A pressure-sensitive bumper is mounted on the sheet metal nose of a driverless cart. This part sits between the two and keeps the nose from buckling when the cart pushes against something.

Requirements, from the bumper's centre:
- Behind: a flat wall of 2 mm steel, stiff only at its corners, which begin 255 mm to each side.
- In front: the bumper's rail, 540 x 30 mm and 10 mm thick, with M6 threads at the middle and 200 mm to each side. The screws come from behind the wall.
- Cable: passes 130 mm to one side, through a grommet 14.7 mm across that stands 2.2 mm proud of the wall.
- Push: 1.4 kN, at any point between the corners.
- Room: 24 mm down, 42 mm up, 30 mm forward.
- 60 pieces a year, used indoors.

I treat it as a beam across the soft wall, held at the corners 510 mm apart. With the push in the middle, the bending moment is 1,400 x 510 / 4 = 179 N m.

A flat bar of 6061-T6, 40 mm high and 20 mm deep, has a section modulus of (40 - 6.6) x 20² / 6 = 2,230 mm³ at the middle screw hole. The stress is 80 MPa, or 83 MPa at the cable hole if the push comes there, well under the alloy's yield. At 10 mm deep it would be four times as much, and the bar would bend for good.

The bar is sawn to 540 mm, so it backs the rail over its full length, and 5 mm of height stand above and below it. Three 6.6 mm holes let the M6 screws through. The cable hole is 16 mm, which clears the grommet's rim so that the bar lies flat on the wall. Sawing and drilling are all it needs.

The part in build123d (millimetres):

```python
"""Bumper carrier."""

from build123d import *

CLEAR = {3: 3.4, 4: 4.5, 5: 5.5, 6: 6.6, 8: 9, 10: 11}  # clearance holes, ISO 273
BUMPER_L = 540
BUMPER_SCREWS = (-200, 0, 200)
BUMPER_LEAD_Y = 130
LEAD_GROMMET = (12, 6)
CARRIER = (20, 40)
CUT = Mode.SUBTRACT


def rounds(d, points, mode=CUT):
    """Circles in a sketch; holes unless another mode is given."""
    with Locations(*points):
        Circle(d / 2, mode=mode)


with BuildPart() as carrier:
    with BuildSketch():
        Rectangle(BUMPER_L, CARRIER[1])
        rounds(CLEAR[6], [(y, 0) for y in BUMPER_SCREWS])
        rounds(LEAD_GROMMET[0] + 4, [(BUMPER_LEAD_Y, 0)])
    extrude(amount=CARRIER[0])

result = carrier.part
```
